Design the body of a pipe crawler, 200 a year, tight against 1.1 bar inside or 1 bar of water outside. Measured from the middle axle (x left, y rear, z up), its sides at x ±50 take gear covers (M4 at y ±45, ±91, ±163, z ±28.7), 32 mm bearings with inner faces at x ±40, y 0 and ±136.5, and 8 mm idler pins at y ±35.25, ±68.25, ±101.25, loaded to 2.3 kN; a lid carrying 490 N closes z 37 (M4 at x ±45, y 0, ±68, ±140, and x ±14, y −165, 189), a nose y −170 (20 mm pilot, M5 at x ±34, z −9), and a tail plate pulled with 490 N y 194 (40 mm port at z 2, M4 at x ±28, z 24, −20). Inside are a motor bulkhead and shaft support on z −22 (M4 at ±34, 42 and ±9, 13.8), a board and resistor on z −20 (M3 at ±30, −146 and −34; 0, −6), and bevel wheels of 29 mm radius at x 27 to 37.

The hull must hold gas and also hold the gear centres, so it is one piece of 6061, milled from billet and anodised. No joint then runs between the axles, and each side's seats are bored in one set-up.

The walls are 12 mm thick so that the cover screws can end blind. An M4 hole reaches 9.2 mm with its tap drill and leaves 2.8 mm of metal. The idler pins' holes are 8.5 mm deep.

The cavity opens upward and has 9 mm corner radii, which a stout cutter can reach at 57 mm of depth. The floor is 13 mm thick. It is sunk to z −29.5 only under the bevel wheels, which clear it by about 0.6 mm, and 3.5 mm remains there. A shallow recess at z −22 locates the bulkhead.

The lid's O-ring groove follows the cavity, inside the screws. It is 1.5 mm deep for 2 mm cord, a squeeze of a quarter.

The model, in CadQuery:

```python
"""Hull."""

import cadquery as cq

SIDES = (1, -1)
PITCH = {3: 0.5, 4: 0.7, 5: 0.8}  # ISO metric coarse
LEAD_IN, BREAK = 0.4, 0.5  # chamfer at a seat's mouth; how far a through hole is cut past its wall
TIGHT = 0.02
GROOVE = {2: (2.5, 1.5)}  # O-ring cord: width and depth of its groove


def span(size, middle=0):
    return middle - size / 2, middle + size / 2


WHEELBASE = 273
HULL_X, HULL_Y, HULL_Z = 50, (-170, 194), (-33, 37)
WALL, FLOOR_Z, SUMP_Z, SUMP_W, CAVITY_R = 12, -20, -29.5, 50, 9
CAVITY_X, CAVITY_Y = HULL_X - WALL, (HULL_Y[0] + WALL, HULL_Y[1] - WALL)
SUMPS = [(s * (CAVITY_X - CAVITY_R), 0) for s in SIDES]
SEAL_OFFSET = 2.4
LID_SCREWS = [(s * 45, y) for s in SIDES for y in (-140, -68, 0, 68, 140)] + [(s * 14, y) for s in SIDES for y in (HULL_Y[0] + 5, HULL_Y[1] - 5)]
NOSE_SCREWS, NOSE_PILOT = [(s * 34, -9) for s in SIDES], 20
TAIL_Z = 2
TAIL_PORT = 40
TAIL_SCREWS = [(s * 28, TAIL_Z + z) for z in (22, -22) for s in SIDES]
MODULE = 1.5
AXLE_TEETH = 25
IDLER_TEETH = 22
AXLE_Y = (-WHEELBASE / 2, 0, WHEELBASE / 2)
IDLER_Y = [s * MODULE * ((AXLE_TEETH + IDLER_TEETH) / 2 + k * IDLER_TEETH) for s in (-1, 1) for k in range(3)]
INNER_BEARING_X = 40
COVER_SCREWS = [(s * y, z) for z in (28.7, -28.7) for s in (-1, 1) for y in (163, 91, 45)]
IDLER_PIN = 8
MOTOR_Y = 46
BULKHEAD_T = 8
FOOT_Y = 9.8
FOOT_Z = FLOOR_Z - 2
BULKHEAD_SCREWS = [(s * 34, MOTOR_Y - BULKHEAD_T / 2) for s in SIDES]  # far apart, against the couple of a turn on the spot
SUPPORT_T = 8
SUPPORT_SCREWS = [(s * 9, FOOT_Y + SUPPORT_T / 2) for s in SIDES]
RESISTOR_AT = (0, -6)
MAIN_BOARD_Y = -90
MAIN_BOARD_HOLES = [(s * 30, y) for s in SIDES for y in (-56, 56)]

# the hull's faces, each side seen from outside with z upwards
TOP = cq.Plane.XY(origin=(0, 0, HULL_Z[1]))
FOOT = cq.Plane.XY(origin=(0, 0, FOOT_Z))
FLOOR = cq.Plane.XY(origin=(0, 0, FLOOR_Z))
LEFT, RIGHT = [cq.Plane(origin=(s * HULL_X, 0, 0), xDir=(0, s, 0), normal=(s, 0, 0)) for s in SIDES]
FRONT = cq.Plane(origin=(0, HULL_Y[0], 0), xDir=(1, 0, 0), normal=(0, -1, 0))
REAR = cq.Plane(origin=(0, HULL_Y[1], 0), xDir=(-1, 0, 0), normal=(0, 1, 0))

# kind, face, places on the face, diameter, depth
HULL_HOLES = [
    ("tap", TOP, LID_SCREWS, 4, 8.1),
    ("tap", FOOT, BULKHEAD_SCREWS + SUPPORT_SCREWS, 4, 7.1),
    ("tap", FLOOR, [(x, MAIN_BOARD_Y + y) for x, y in MAIN_BOARD_HOLES] + [RESISTOR_AT], 3, 7),
    *[h for side in (LEFT, RIGHT) for h in (
        ("flat", side, [(y, 0) for y in AXLE_Y], 27, WALL + BREAK),
        ("bore", side, [(y, 0) for y in AXLE_Y], 32, HULL_X - INNER_BEARING_X),
        ("ream", side, [(y, 0) for y in IDLER_Y], IDLER_PIN - TIGHT, 8.5),
        ("tap", side, COVER_SCREWS, 4, 8.1))],
    ("flat", FRONT, [(0, 0)], NOSE_PILOT, 3),
    ("tap", FRONT, NOSE_SCREWS, 5, 8.7),
    ("bore", REAR, [(0, TAIL_Z)], TAIL_PORT, WALL + BREAK),
    ("tap", REAR, TAIL_SCREWS, 4, 8.1)]


def drill(body, table):
    """Cuts rows of holes: threads at their major diameter with the tap drill's depth beyond, seats with a lead-in."""
    for kind, plane, at, d, depth in table:
        places = cq.Workplane(plane).pushPoints(at)
        body = body.cut(places.circle(d / 2).extrude(-depth))
        if kind == "tap":
            pitch = PITCH[d]
            places = cq.Workplane(plane).pushPoints(at)
            body = body.cut(places.circle((d - pitch) / 2).extrude(-(depth + 1.6 * pitch)))
        if kind in ("bore", "ream"):
            cone = cq.Solid.makeCone(
                d / 2 + LEAD_IN, d / 2 - 0.1, LEAD_IN + 0.1, cq.Vector(0, 0, 0), cq.Vector(0, 0, -1)
            )
            places = cq.Workplane(plane).pushPoints(at)
            body = body.cut(places.eachpoint(lambda loc: cone.moved(loc), useLocalCoordinates=True))
    return body


def slab(z, u, v, r=0):
    """Extrudes a rectangle from u[0] to u[1] and v[0] to v[1], with corner radius r, from z[0] to z[1]."""
    block = (
        cq.Workplane("XY", origin=((u[0] + u[1]) / 2, (v[0] + v[1]) / 2, z[0]))
        .rect(u[1] - u[0], v[1] - v[0])
        .extrude(z[1] - z[0])
    )
    return block.edges("|Z").fillet(r) if r else block


def seal_groove(middle, top, line, cord):
    """An O-ring groove below a face at height top; line: length, width and corner radius of its middle."""
    (u, v, r), (w, depth) = line, GROOVE[cord]
    outer, inner = [
        slab((top - depth, top), span(u + k * w), span(v + k * w, middle), r + k * w / 2) for k in (1, -1)
    ]
    return outer.cut(inner)


HULL_SEAL = (2 * (CAVITY_X + SEAL_OFFSET), CAVITY_Y[1] - CAVITY_Y[0] + 2 * SEAL_OFFSET, CAVITY_R + SEAL_OFFSET)
HULL_MIDDLE = sum(HULL_Y) / 2

hull = slab(HULL_Z, span(2 * HULL_X), HULL_Y)
hull = hull.cut(slab((FLOOR_Z, HULL_Z[1]), span(2 * CAVITY_X), CAVITY_Y, CAVITY_R))
# a recess that locates the bulkhead, and a sump under each bevel wheel
hull = hull.cut(slab((FOOT_Z, FLOOR_Z), span(2 * CAVITY_X), (FOOT_Y, MOTOR_Y + 20), CAVITY_R))
hull = hull.cut(
    cq.Workplane("XY", origin=(0, 0, SUMP_Z))
    .pushPoints(SUMPS)
    .slot2D(SUMP_W, 2 * CAVITY_R, 90)
    .extrude(FLOOR_Z - SUMP_Z)
)
hull = hull.cut(seal_groove(HULL_MIDDLE, HULL_Z[1], HULL_SEAL, 2))
hull = drill(hull, HULL_HOLES)

result = hull
```
